The pump shaft is a plain 32 mm bar, without keyways or steps where the impellers sit. Design the piece that fills the space between shaft and impeller hub and locks one to the other at any height.

Take the hub's mouth as datum. The hub's bore is 40.76 mm in diameter there and narrows by 1 mm in every 5 mm of depth; it is 33 mm deep. A nut on the hub pushes the piece inward. When tight, the nut's flat lip stands 2 mm outside the mouth.

A direct start could put the motor's whole 720 N m into the six impellers, so allow 120 N m for each, together with 1.7 kN of thrust along the shaft. Reckon with friction of 0.12. The piece sits in clean water to 80 °C, some of it chlorinated. There are six in a pump and 1,500 pumps a year: 9,000 pieces.

A slit cone grips a plain shaft all round and can be set at any height. It is turned from 316 hollow bar, which stands the chlorinated water. Taper and bore are cut in one chucking, so they run true to each other and centre the impeller.

The outside follows the hub's 1:5 taper, from 36 mm to 41.2 mm over a length of 26 mm. The wide end stands 2 mm out of the hub, where the nut's lip can push it. The wall is 2 mm at the thin end and 4.6 mm at the wide end.

One slit of 1.5 mm runs the whole length. It lets the bore close by up to 1.5 / π = 0.48 mm; an unbroken ring would hardly close.

Torque and thrust together pull with 7.7 kN at the shaft's surface. That needs 7.7 / 0.12 = 64 kN of grip, or 25 MPa on the bore. The taper gives this from about 64 × (0.1 + 0.12) = 14 kN at the nut.

CAD program (FreeCAD, mm):

```python
"""Split cone. z = 0 is its thin end, 24 mm inside the hub's mouth; z points out of the hub."""

import FreeCAD as App
import Part
from FreeCAD import Vector

SHAFT_R = 16
CONE_H = 26
CONE_R = 20.6
CONE_TAPER = 1 / 5
CONE_SLIT = 1.5

cone = Part.makeCone(CONE_R - CONE_H * CONE_TAPER / 2, CONE_R, CONE_H)
cone = cone.cut(Part.makeCylinder(SHAFT_R, CONE_H))
cone = cone.cut(Part.makeBox(2 * CONE_R, CONE_SLIT, CONE_H, Vector(0, -CONE_SLIT / 2, 0)))

result = cone
Part.show(result)
```
